Output gear for the forearm roll of a robot. It bolts to the end of a hollow shaft; that end face is zero, and rearwards is plus. The shaft has a 150 mm bore, a 195.96 mm pilot from -9 to 0, and eleven even places on a 176 mm circle: ten M8 threads and one 8 mm dowel that stands 12 proud. A bearing's inner ring ends at -8 and must be clamped through a 1 mm shim; stay inside 226 mm there. The driving pinion has 17 teeth, module 2, 20°, at 161 mm centres, with teeth from -2 to +32. Another gear passes at +42. From the rear a fixed 139.9 mm sleeve reaches in to +14, and the oil must be sealed against it by a lip seal of 158 outside, 12 wide. Torque is 520 N m, with peaks of 1,100, at 35 rpm. 1,000 a year.

Centres of 161 mm with a 17-tooth pinion of module 2 leave 144 teeth. Peak torque puts 1,100/0.144 = 7.6 kN on them. Over a 30 mm face that is 7,640/(30 × 2) = 127 N/mm² before the tooth form is counted, a load for hardened teeth. So the wheel is hobbed from 16MnCr5, case-hardened and ground. The pinion overlaps the face by 2 mm at each side.

In front, a 218 mm boss, 7 long, reaches over the shaft's pilot and presses the shim against the bearing, so the screws that hold the wheel also apply the preload. The boss stays clear of the bearing's outer parts.

Ten M8 heads are sunk 9 mm, so nothing stands out toward the gear behind. The eleventh hole, 8.2 mm, clears the dowel. The rear of the bore opens to 158 for 12 mm and holds the lip seal.

The model, in build123d:

```python
"""Tube wheel. The shaft's end face, the brief's zero, lies at z = 178 here; z runs rearwards."""

import math
from collections import namedtuple
from build123d import *

X = Vector(1, 0, 0)
Y = Vector(0, 1, 0)
Z = Vector(0, 0, 1)
LIFT = 6
LEAD = 0.4
RAMP_ANGLE = 30  # lead-in for the lip of a shaft seal, DIN 3760
TAPER = 1.5  # length of the lead-in to a seat that is only a little larger than its shaft
SHIM = 1  # nominal; each shim is chosen at assembly
PITCH = {3: 0.5, 4: 0.7, 5: 0.8, 6: 1, 8: 1.25, 10: 1.5, 12: 1.75, 16: 2, 20: 2.5, 24: 3, 30: 3.5}
CLEAR = {3: 3.4, 4: 4.5, 5: 5.5, 6: 6.6, 8: 9, 10: 11, 12: 13.5, 16: 17.5, 20: 22, 30: 35}
Seal = namedtuple("Seal", "shaft od width")
WHEEL_SEAL = Seal(139.9, 158, 12)
CASE_FLOOR = 170
Gear = namedtuple("Gear", "module teeth")
TUBE_WHEEL = Gear(2, 144)
THINNING = 0.03
TUBE_BORE = 150


def polar(r, angle, x=0, y=0):
    return x + r * math.cos(math.radians(angle)), y + r * math.sin(math.radians(angle))


def ring(d, count, start=0, x=0, y=0):
    """Points on a bolt circle."""
    return [polar(d / 2, start + 360 * k / count, x, y) for k in range(count)]


def on(origin, normal, x=None):
    """A work plane that looks out of the metal."""
    return Plane(origin, x_dir=x or (Y if abs(normal.X) > 0.9 else X), z_dir=normal)


def tip(gear):
    return gear.module * (gear.teeth + 2)


def belt(circles, inset=0):
    """The outline drawn taut round circles (x, y, r), listed anticlockwise; one with a negative r presses on it from outside."""
    circles, ways, edges = [(x, y, r - inset) for x, y, r in circles], [], []
    for (x0, y0, r0), (x1, y1, r1) in zip(circles, circles[1:] + circles[:1]):
        ways.append(math.degrees(math.atan2(y1 - y0, x1 - x0) - math.acos((r0 - r1) / math.hypot(x1 - x0, y1 - y0))))
    for k, (x, y, r) in enumerate(circles):
        start, sweep, (x1, y1, r1) = ways[k - 1], (ways[k] - ways[k - 1]) % 360 - 360 * (r < 0), circles[(k + 1) % len(circles)]
        edges.append(Edge.make_three_point_arc(*(polar(r, start + sweep * f, x, y) for f in (0, 0.5, 1))))
        edges.append(Edge.make_line(polar(r, ways[k], x, y), polar(r1, ways[k], x1, y1)))
    return Face(Wire(edges))


def spun(points, plane=Plane.XY):
    """A body turned about the plane's z from points (r, z)."""
    return plane * Solid.revolve(Face(Wire.make_polygon([(r, 0, z) for r, z in points])), 360, Axis.Z)


def block(x0, x1, y0, y1, z0, z1):
    return Solid.make_box(x1 - x0, y1 - y0, z1 - z0, Plane((x0, y0, z0)))


Turned = namedtuple("Turned", "outer inner start track flare", defaults=((), 0, None, None))


def ramp_length(depth):
    return depth / math.tan(math.radians(RAMP_ANGLE))


def contour(steps, start=0, inside=False, track=None, flare=None):
    """Points (r, z) along steps of (diameter, length) from z = start, with a lead-in chamfer on every proud edge, and a taper where a shaft grows only a little."""
    points, z, way = [], start, -1 if inside else 1
    for k, (d, length) in enumerate(steps):
        if d == flare:
            points.append((d / 2, z + length * bool(k)))
            z += length
            continue
        drops = [way * (d - steps[j][0]) / 2 * (steps[j][0] != flare) if 0 <= j < len(steps) else 9 for j in (k - 1, k + 1)]
        first, last = (d and drop > 1.5 * LEAD for drop in drops)
        deep = long = LEAD
        if track and 0 <= d - track[0] <= 1:
            deep = track[1] + (d - track[0]) / 2
            long = ramp_length(deep)
        points += [(d / 2 - way * deep, z), (d / 2, z + long)] if first else [(d / 2, z + TAPER * (0 < drops[0] and not inside))]
        z += length
        points += [(d / 2, z - long), (d / 2 - way * deep, z)] if last else [(d / 2, z)]
    return points


def half_section(piece):
    """The sketch that is revolved about z."""
    outer = contour(piece.outer, piece.start, track=piece.track)
    face = Face(Wire.make_polygon([(r, 0, z) for r, z in [(0, outer[0][1]), *outer, (0, outer[-1][1])]]))
    if piece.inner:
        inner = contour(piece.inner, piece.start, inside=True, flare=piece.flare)
        face -= Face(Wire.make_polygon([(r or -1, 0, z) for r, z in [(-2, inner[0][1]), *inner, (-2, inner[-1][1])]]))
    return face


Flat = namedtuple("Flat", "name plane w h lift", defaults=(LIFT,))
Flank = namedtuple("Flank", "name plane x w depth")
Rim = namedtuple("Rim", "name plane circles width")
Seat = namedtuple("Seat", "name plane d inner lift at", defaults=(0, LIFT, ((0, 0),)))
Bore = namedtuple("Bore", "name plane d depth cored fit", defaults=(0, True))
Spigot = namedtuple("Spigot", "name plane d depth outer ramp", defaults=(0,))
Drilled = namedtuple("Drilled", "name plane at d depth head sunk reamed", defaults=(0, 0, False))
Tapped = namedtuple("Tapped", "name plane at d depth through", defaults=(False,))
Keyseat = namedtuple("Keyseat", "name plane length width depth")
ArcSlot = namedtuple("ArcSlot", "name plane r start end width depth")


def drill_depth(f):
    """Full-diameter depth of the drill under a tap or reamer."""
    if isinstance(f, Tapped):
        return f.depth + (1 if f.through else 3 * PITCH[f.d])
    return f.depth + 2 * f.reamed


def drill_point(r, deep):
    chisel = min(0.1 * r, 0.2)
    return [(r, -deep), *((x, -deep - 0.36 * (r - chisel)) for x in (chisel, 0))]


def slot_outline(f):
    half, middle = f.width / 2, (f.start + f.end) / 2
    sides = [[polar(f.r + s * half, a) for a in (f.start, middle, f.end)] for s in (-1, 1)]
    ends = [[polar(half, a + way * turn, *polar(f.r, a)) for turn in (0, 90, 180)] for a, way in ((f.start, -1), (f.end, 1))]
    return Wire([Edge.make_three_point_arc(*arc) for arc in (sides[0], ends[1], sides[1], ends[0])])


def waste(f):
    """The metal that a feature takes away."""
    if isinstance(f, Flat):
        return [f.plane * block(-f.w / 2, f.w / 2, -f.h / 2, f.h / 2, 0, f.lift)]
    if isinstance(f, Flank):
        return [f.plane * block(f.x, f.x + 20, -f.w / 2, f.w / 2, -f.depth, LIFT)]
    if isinstance(f, Rim):
        return [f.plane * Solid.extrude(belt(f.circles, -2), Z * LIFT)]
    if isinstance(f, Seat):
        return [spun([(f.inner / 2, 0), (f.d / 2, 0), (f.d / 2, f.lift), (f.inner / 2, f.lift)], f.plane.location * Pos(*p)) for p in f.at]
    if isinstance(f, Keyseat):
        reach = (f.length - f.width) / 2
        return [f.plane * (Pos(0, 0, 1) * Solid.extrude(belt([(-reach, 0, f.width / 2), (reach, 0, f.width / 2)]), Z * -(f.depth + 1)))]
    if isinstance(f, ArcSlot):
        return [f.plane * Solid.extrude(Face(slot_outline(f)), Z * -f.depth)]
    r = f.d / 2
    if isinstance(f, Bore):
        return [spun([(0, 0.2), (r + (LEAD + 0.2) * f.fit, 0.2), (r, -LEAD), (r, -f.depth), (0, -f.depth)], f.plane)]
    if isinstance(f, Spigot):
        lead = [(r - f.ramp - 0.1, ramp_length(0.1)), (r, -ramp_length(f.ramp))] if f.ramp else [(r - LEAD - 0.2, 0.2), (r, -LEAD)]
        return [spun([*lead, (r, -f.depth), (f.outer / 2, -f.depth), (f.outer / 2, lead[0][1])], f.plane)]
    deep = drill_depth(f)
    if isinstance(f, Tapped):
        core = r - PITCH[f.d] / 2
        points = [(r, 1), (r, -deep), (0, -deep)] if f.through else [(r, 1), (r, -f.depth), (core, -f.depth), *drill_point(core, deep)]
    else:
        points = ([(f.head / 2, 1), (f.head / 2, -f.sunk), (r, -f.sunk)] if f.head else [(r, 1)]) + drill_point(r, deep)
    return [spun([(0, 1), *points], f.plane.location * Pos(*p)) for p in f.at]


def machine(features):
    """Cuts the features from the piece that is being built."""
    if features:
        add([cut for f in features for cut in waste(f)], mode=Mode.SUBTRACT)


def keyway(width, to, start, end):
    add(block(0, to, -width / 2, width / 2, start, end), mode=Mode.SUBTRACT)


def flank(module, teeth, thinner):
    """Radius and half angle of an involute tooth at its root, base, middle and tip."""
    pitch, angle = module * teeth / 2, math.radians(20)
    base, root, top = pitch * math.cos(angle), pitch - 1.25 * module, pitch + module
    low = max(base, root)

    def half(r):
        roll = math.acos(base / r)
        return math.degrees((math.pi * module / 2 - thinner) / (2 * pitch) + math.tan(angle) - angle - math.tan(roll) + roll)

    return [(root, half(low)), *((r, half(r)) for r in (low, (low + top) / 2, top))]


def toothed_rim(gear, inner):
    """A spur gear's rim; a tooth lies on +x."""
    rows, step, edges = flank(gear.module, gear.teeth, THINNING * gear.module), 360 / gear.teeth, []
    for k in range(gear.teeth):
        up, down = ([polar(r, k * step + way * half) for r, half in rows] for way in (-1, 1))
        flanks = [Edge.make_three_point_arc(*up[1:]), Edge.make_line(up[3], down[3]), Edge.make_three_point_arc(*down[:0:-1])]
        if rows[1][0] > rows[0][0]:
            flanks = [Edge.make_line(*up[:2]), *flanks, Edge.make_line(down[1], down[0])]
        edges += [*flanks, Edge.make_line(down[0], polar(rows[0][0], (k + 1) * step - rows[0][1]))]
    return Face(Wire(edges), [Wire.make_circle(inner / 2)])


WHEEL_PILOT, WHEEL_BOSS, WHEEL_RECESS, WHEEL_W, WHEEL_CIRCLE = 196, 218, 8, 30, 176
WHEEL_DOWEL, *WHEEL_SCREWS = ring(WHEEL_CIRCLE, 11, -16)  # with the dowel turned under the gear behind, a driver reaches all ten screws
SHAFT_END = CASE_FLOOR + WHEEL_RECESS
WHEEL_TAPS = Tapped("wheel screws", on((0, 0, SHAFT_END), Z), WHEEL_SCREWS, 8, 18)
TUBE_WHEEL_BLANK = Turned([(WHEEL_BOSS, WHEEL_RECESS - SHIM), (tip(TUBE_WHEEL), WHEEL_W)], [(WHEEL_PILOT, WHEEL_RECESS - SHIM), (TUBE_BORE, WHEEL_W - WHEEL_SEAL.width), WHEEL_SEAL[1:]], CASE_FLOOR + SHIM)
TUBE_WHEEL_CUTS = [Drilled("screws", on((0, 0, SHAFT_END + WHEEL_W), Z), WHEEL_TAPS.at, CLEAR[8], WHEEL_W + 1, 14, 9),
                   Drilled("dowel", on((0, 0, SHAFT_END + WHEEL_W), Z), [WHEEL_DOWEL], 8.2, WHEEL_W + 1)]


def tooth_span(blank, gear):
    k = [d for d, _ in blank.outer].index(tip(gear))
    start = blank.start + sum(length for _, length in blank.outer[:k])
    return start, start + blank.outer[k][1]


def geared(blank, gear, *features, key=None):
    (start, end), core = tooth_span(blank, gear), gear.module * (gear.teeth - 2.6)
    with BuildPart() as wheel:
        revolve(half_section(blank._replace(outer=[(core if d == tip(gear) else d, z) for d, z in blank.outer])), Axis.Z)
        machine(features)
        if key:
            keyway(*key)
        extrude(Pos(0, 0, start) * toothed_rim(gear, core - 2), end - start, dir=Z)
    return wheel.part


result = geared(TUBE_WHEEL_BLANK, TUBE_WHEEL, *TUBE_WHEEL_CUTS)
```
